Inside the left shoe of a powered ankle brace, a steel flange 4 mm thick lies on the footplate, and this layer has to make the rest of the footbed level with it under an insole. From the toe of the shoe and its middle line, with Y toward the other foot (mm), the footbed is rounded at radius 33 about (52, 4), 88 wide at X 95 and rounded at radius 32 about (258, 0); the flange covers X 164 to 244 from the outer edge in to Y 9. Three force sensors, 18 across and 0.5 thick, lie on top at (55, 12), (148, -10) and (261, 0), and their flat 0.5 mm leads must leave at the outer edge behind the flange without being felt by a wearer of up to 80 kg; five a year.

The layer must be as thick as the flange, so it is a 4 mm sheet. Firm EVA foam carries the wearer's weight with little sinking beside the steel, and a laser cuts the outline and all openings in one pass, with no die to buy.

The outline follows the footbed. A notch makes room for the flange, with 1 mm free in front and, together with the toe sensor's channel, 5 mm along its inner edge and 5 mm behind. The leads use the last two gaps to get round the flange and out.

From the toe and arch sensors, channels 4 mm wide lead to that gap, and a short one comes forward from the heel. They are cut right through, so the leads drop below the surface and the insole lies flat over them. The channels all lead into the notch, yet the piece stays whole: along the inner side of the foot, a strip at least 18 mm wide joins toe and heel. Outer corners are rounded by 1.5 mm so that they don't catch when the layer is slid into the shoe.

CAD program (CadQuery, mm):

```python
"""Foot filler. Firm EVA, level with the lever's flange."""

import math
import cadquery as cq

DRIVE_Z = 60
SHOE_ANKLE = (214, 110)
SHOE_SIDE = DRIVE_Z
LEVER_T = 4
LEVER_SET = 5
LEVER_W = 80
LEVER_AHEAD = 10
LEVER_FACE = -9  # the lever's outer face at the ankle, counted outward from the ankle drive's inner side at Y -60
INSOLE = [(52, 4, 33), (258, 0, 32), (95, 0, 43)]  # toe, heel and ball circles
SENSORS = [(55, 12), (148, -10), (261, 0)]
SENSOR_D = 18
LANE_W = 4


def polar(r, angle, at=(0, 0)):
    return at[0] + r * math.cos(math.radians(angle)), at[1] + r * math.sin(math.radians(angle))


def bearing_of(a, b):
    return math.degrees(math.atan2(b[1] - a[1], b[0] - a[0]))


def hull(circles):
    """The outline stretched round circles (x, y, radius), listed counter-clockwise."""
    pairs = list(zip(circles, circles[1:] + circles[:1]))
    normals = [bearing_of(a, b) - math.degrees(math.acos((a[2] - b[2]) / math.dist(a[:2], b[:2]))) for a, b in pairs]
    s = cq.Workplane("XY").moveTo(*polar(circles[0][2], normals[-1], circles[0]))
    for (a, b), before, after in zip(pairs, normals[-1:] + normals, normals):
        middle = before + (after - before) % 360 / 2
        s = s.threePointArc(polar(a[2], middle, a), polar(a[2], after, a)).lineTo(*polar(b[2], after, b))
    return s.close()


def uprights(body, points):
    """The vertical edges standing on the given points."""
    return body.edges("|Z").filter(lambda e: any(math.dist((e.Center().x, e.Center().y), p) < 0.01 for p in points))


LEVER_Y = LEVER_SET - SHOE_SIDE - LEVER_FACE  # the outer face of its leg in the shoe
FLANGE_FRONT = SHOE_ANKLE[0] - LEVER_AHEAD - LEVER_W / 2 - 1
LANE = (FLANGE_FRONT + LEVER_W + 2 + LANE_W / 2, SENSORS[0][1])  # the leads pass the flange's inner edge, and leave behind it


def sole_outline():
    """The footbed's outline."""
    toe, heel, (x, y, r) = INSOLE
    return hull([toe, (x, y - 1, r), heel, (x, y + 1, r)])


def lever_notch(depth):
    """Room for the lever and the leads behind it, with channels from the three sensors."""
    (toe, _), (arch, arch_y), (heel, heel_y) = SENSORS
    rim = SENSOR_D / 2 - 1
    half = LANE_W / 2
    front, back = toe + rim - half, LANE[0] + half
    low, high = LANE[1] - half, LANE[1] + half
    arch_end, heel_end = arch_y + rim - half, heel - rim + half

    points = [
        (front, low),
        (arch - half, low),
        (arch - half, arch_end),
        (arch + half, arch_end),
        (arch + half, low),
        (FLANGE_FRONT, low),
        (FLANGE_FRONT, LEVER_Y),
        (back, LEVER_Y),
        (back, heel_y - half),
        (heel_end, heel_y - half),
        (heel_end, heel_y + half),
        (back, heel_y + half),
        (back, high),
        (front, high),
    ]
    ends = [points[i] for i in (0, 2, 3, 9, 10, 12, 13)]
    mouths = [points[i] for i in (1, 4, 5, 8, 11)]

    notch = cq.Workplane("XY").polyline(points).close().extrude(depth)
    notch = uprights(notch, ends).fillet(1)
    return uprights(notch, mouths).fillet(1.5)


t = LEVER_T

p = sole_outline().extrude(t).cut(lever_notch(t))

# the notch's two corners at the footbed's outer edge
rim_corners = cq.selectors.BoxSelector(
    (FLANGE_FRONT - 1, LEVER_Y, -1),
    (LANE[0] + LANE_W / 2 + 1, LEVER_Y / 2, t + 1),
)
result = p.edges("|Z").edges(rim_corners).fillet(1.5)
```
